On each side of a tilting furnace a 70 mm pivot pin passes through an ear of 20 mm plate, whose rounded nose has a radius of 88 mm about the pin, and this piece thickens the ear on its outer face. It also seats the keeper that stops the pin from turning and sliding out: a bar 36 x 90 x 20 mm whose inner edge lies 27 mm from the pin's axis, held by two M10 bolts 60 mm apart on a line 45 mm from that axis. The ear takes up to 15 kN from the pin, and 40 pieces are needed a year.

It has two jobs: more bearing length for the pin, and thread for the keeper. A ring of S355 plate, 15 mm thick, does both. Less the 2 mm chamfer at the bore, ring and 20 mm ear together give the pin at least 33 mm, so 15 kN gives at most 6.5 MPa where the ear alone would see 11.

The outside diameter is 160 mm. The keeper's corners reach about 77 mm from the axis, so they still lie on the face, and 8 mm of ear remain outside the ring for a fillet weld.

The ring is laser-cut. The 70 mm bore is finished together with the ear after welding, so the two cannot be out of line. The M10 threads go right through the 15 mm and are tapped then too. The outer face has 2 mm chamfers at rim and bore.

CAD program (CadQuery, mm):

```python
"""Pivot boss."""

import cadquery as cq

SIDES = (-1, 1)
BOSS_D, BOSS_T = 160, 15
PIVOT_D = 70
KEEPER_W = 36
KEEPER_BITE = 8
KEEPER_HOLES = 60


def ring(outer, inner, length, z=0):
    return (
        cq.Workplane("XY")
        .workplane(offset=z)
        .circle(outer / 2)
        .circle(inner / 2)
        .extrude(length)
    )


def keeper_holes(pin_d):
    return [(pin_d / 2 - KEEPER_BITE + KEEPER_W / 2, s * KEEPER_HOLES / 2) for s in SIDES]


def make_inner_boss():
    return ring(BOSS_D, PIVOT_D, BOSS_T)


result = (
    make_inner_boss()
    .faces(">Z")
    .edges()
    .chamfer(2)
    .faces(">Z")
    .workplane(origin=(0, 0, 0))
    .pushPoints(keeper_holes(PIVOT_D))
    .hole(10)
)
```
